Design the lower of two bars that hold a drone propeller's pair of folding blades and join them to the motor; 6,000 a year. From the rotor's axis, the motor's top face has M3 threads at ±10 mm and a centring head of 9.96 mm that stands 3 mm high, and the blades turn at ±26 mm on hardened screws with a 5 mm shoulder and an M4 end, whose upper ends a second bar holds. At 5,500 rpm each blade pulls outward with 1.7 kN, about half of it on this bar, the drive gives 2.5 N m and the lift is 88 N; the blades' necks, 17 mm wide, must fold past 90° either way and then be stopped.

The blades' pulls balance through the bar, so it is a tension strap with an eye at each end. I mill it from 7075-T6 flat bar and anodise it.

The wings are 6.5 mm thick and the eyes 15 mm wide. Each eye is tapped M4, with a 5 mm seat 2 mm deep on top for the screw's shoulder. There 850 N on 5 × 2 mm is 85 MPa, the highest bearing stress, and modest for 7075. Without the seat the side load would fall on the thread. The shoulder also stops on the seat's floor, so tightening can't pinch the blade.

The middle rises to 10.5 mm over 31 mm of length. It sinks the M3 heads, and its corners stop each blade's neck at about 105°.

A 10 mm bore fits the motor's head and centres the propeller, so the two M3 screws, in 3.4 mm holes, don't have to locate it; they clamp it against drive and lift.

The model, in FreeCAD:

```python
"""Lower bar. Screwed to the bell; the corners of its raised middle stop the folding blades."""

import math
import FreeCAD as App
import Part
from FreeCAD import Vector

CLEAR_M3 = 3.4
PILOT_D = 10
BLADE_PIVOT = 26
BAR_W = 15
BAR_CROWN = 110
LOWER_BAR_T = 6.5
BLOCK_H = 10.5
BLOCK_L = 31
BAR_SCREW_X = 10
BAR_SEAT = 5
BAR_FILLET = 4.5
BAR_HEAD_HOLE = 6.2
SHOULDER = 5
SHOULDER_SINK = 2
UP = Vector(0, 0, 1)
DOWN = Vector(0, 0, -1)
SIDES = (1, -1)


def block(x, y, z):
    """A box between the given pairs of coordinates."""
    size = [abs(b - a) for a, b in (x, y, z)]
    return Part.makeBox(*size, Vector(min(x), min(y), min(z)))


def hole(at, way, d, depth):
    return Part.makeCylinder(d / 2, depth, Vector(*at), way)


def arc(a, b, c):
    return Part.Arc(a, b, c).toShape()


def bar_outline():
    """A crowned middle between two eyes."""
    crown = Vector(0, BAR_W / 2 - BAR_CROWN, 0)
    eye = Vector(BLADE_PIVOT, 0, 0)

    # centre of the fillet that touches both the crown and the eye from outside
    to_crown = BAR_CROWN + BAR_FILLET
    to_eye = BAR_W / 2 + BAR_FILLET
    span = (eye - crown).Length
    along = (to_crown**2 - to_eye**2 + span**2) / (2 * span)
    off = math.sqrt(to_crown**2 - along**2)
    u = (eye - crown) * (1 / span)
    centre = crown + u * along + Vector(-u.y, u.x, 0) * off

    start = crown + (centre - crown) * (BAR_CROWN / to_crown)
    end = eye + (centre - eye) * (BAR_W / 2 / to_eye)
    middle = centre + (start + end - centre * 2).normalize() * BAR_FILLET

    def corner(p, sx, sy):
        return Vector(sx * p.x, sy * p.y, 0)

    def fillet(sx, sy):
        return [corner(p, sx, sy) for p in (start, middle, end)]

    tip = Vector(BLADE_PIVOT + BAR_W / 2, 0, 0)
    top = Vector(0, BAR_W / 2, 0)
    edges = [
        arc(corner(start, -1, 1), top, start),
        arc(*fillet(1, 1)),
        arc(end, tip, corner(end, 1, -1)),
        arc(*reversed(fillet(1, -1))),
        arc(corner(start, 1, -1), -top, corner(start, -1, -1)),
        arc(*fillet(-1, -1)),
        arc(corner(end, -1, -1), -tip, corner(end, -1, 1)),
        arc(*reversed(fillet(-1, 1))),
    ]
    return Part.Face(Part.Wire(edges))


bar = bar_outline().extrude(UP * BLOCK_H)
for side in SIDES:
    bar = bar.cut(block((side * BLOCK_L / 2, side * 2 * BLADE_PIVOT), (-BAR_W, BAR_W), (LOWER_BAR_T, BLOCK_H)))
bar = bar.cut(hole((0, 0, 0), UP, PILOT_D, BLOCK_H))
for side in SIDES:
    bar = bar.cut(hole((side * BAR_SCREW_X, 0, 0), UP, CLEAR_M3, BLOCK_H))
    bar = bar.cut(hole((side * BAR_SCREW_X, 0, BAR_SEAT), UP, BAR_HEAD_HOLE, BLOCK_H))
    bar = bar.cut(hole((side * BLADE_PIVOT, 0, 0), UP, 4, LOWER_BAR_T))
    bar = bar.cut(hole((side * BLADE_PIVOT, 0, LOWER_BAR_T), DOWN, SHOULDER, SHOULDER_SINK))

result = bar.removeSplitter()
Part.show(result)
```
